Glass prisms in a microscope sit in shallow seats on an aluminium shelf. Each needs something to hold it down through knocks in use and transport. Measure from the shelf's face at the prism's centre.

- Prism: 10.5 g, 15 mm wide, its ridge 14.5 mm high. The ridge is a flat 3 mm broad that runs across the width. The 45° faces beside it reflect the light and must not be touched.
- Hold it with roughly 10 N, without chipping the glass.
- On one side the shelf has an M2 thread, 11.5 mm out.
- On the other side a notch 8 mm wide starts 7 mm out. The shelf's underside there is 10.5 mm below the face.
- Free height above the face: 17 mm.
- It must come off with one screw. Each instrument has four prisms, so 1600 a year.

Ten newtons is 10/(0.0105 x 9.81), about 97 times the prism's weight, so a light spring strap is enough. It is cut from 0.38 mm phosphor bronze sheet, which springs well and bends without cracking at the 0.8 mm inside radius, and then tumbled to remove burrs.

The strap is 5 mm wide and runs along the ridge. Its top dips 1.5 mm to the middle, so it touches only the ridge and the reflecting faces slope away from it. One end is a foot with a 2.4 mm hole for the screw. The other goes down through the notch and hooks under the shelf, so a single screw holds both ends. The legs stand 0.4 mm off the glass.

The dip is bent 0.35 mm lower than the ridge. As a beam on a 16.2 mm span, that deflection gives 48EI/L³ x 0.35 = 10 N. The bending stress is about 340 MPa, which calls for hard-rolled strip.

The model, in CadQuery:

```python
"""Prism clip."""

import math

import cadquery as cq

CLEAR = {2: 2.4, 2.5: 2.9, 3: 3.4, 4: 4.5, 5: 5.5}  # ISO 273
PRISM_H = 15.5
PRISM_SEAT = 1
SHELF_T = 11.5
CLIP_T, CLIP_W, CLIP_R, CLIP_LEG, CLIP_SCREW, CLIP_HEEL, CLIP_HOOK = 0.38, 5, 0.8, 7.9, 11.5, 14, 5.2
CLIP_BOW = 1.5
CLIP_PRESS = 0.35


def clip_line():
    """The corners of the strap's middle line, from its screwed foot over the prism to its hook under the shelf."""
    leg, top, hook = CLIP_LEG + CLIP_T / 2, PRISM_H - PRISM_SEAT - CLIP_PRESS + CLIP_T / 2, PRISM_SEAT - SHELF_T - CLIP_T / 2
    return [(CLIP_HEEL, CLIP_T / 2), (leg, CLIP_T / 2), (leg, top + CLIP_BOW), (0, top), (-leg, top + CLIP_BOW), (-leg, hook), (-CLIP_HOOK, hook)]


def clip_side(d):
    """The rounded middle line moved by d to its left: its start, three arc points for each corner, its end."""
    radius = CLIP_R + CLIP_T / 2
    points = [cq.Vector(y, z, 0) for y, z in clip_line()]
    runs = [(b - a).normalized() for a, b in zip(points, points[1:])]
    lefts = [cq.Vector(-u.y, u.x, 0) for u in runs]
    side = [points[0] + lefts[0] * d]
    for p, u, v, m, n in zip(points[1:], runs, runs[1:], lefts, lefts[1:]):
        turn = math.copysign(1, m.dot(v))  # 1 to the left, -1 to the right
        setback = radius * math.tan(u.getAngle(v) / 2)
        centre = p - u * setback + m * (turn * radius)
        side += [
            p - u * setback + m * d,
            centre + (p - centre).normalized() * (radius - turn * d),
            p + v * setback + n * d,
        ]
    side.append(points[-1] + lefts[-1] * d)
    return [(p.x, p.y) for p in side]


# a strap held at both ends, drawn free: the prism lifts its bow by CLIP_PRESS
left, right = clip_side(CLIP_T / 2), clip_side(-CLIP_T / 2)[::-1]
outline = cq.Workplane("YZ").moveTo(*right[-1])
for side in (left, right):
    outline = outline.lineTo(*side[0])
    for i in range(1, len(side) - 1, 3):
        outline = outline.lineTo(*side[i]).threePointArc(side[i + 1], side[i + 2])
    outline = outline.lineTo(*side[-1])

clip = outline.close().extrude(CLIP_W / 2, both=True)
screw_hole = cq.Workplane("XY", origin=(0, CLIP_SCREW, -CLIP_T)).circle(CLEAR[2] / 2).extrude(3 * CLIP_T)

result = clip.cut(screw_hole)
```
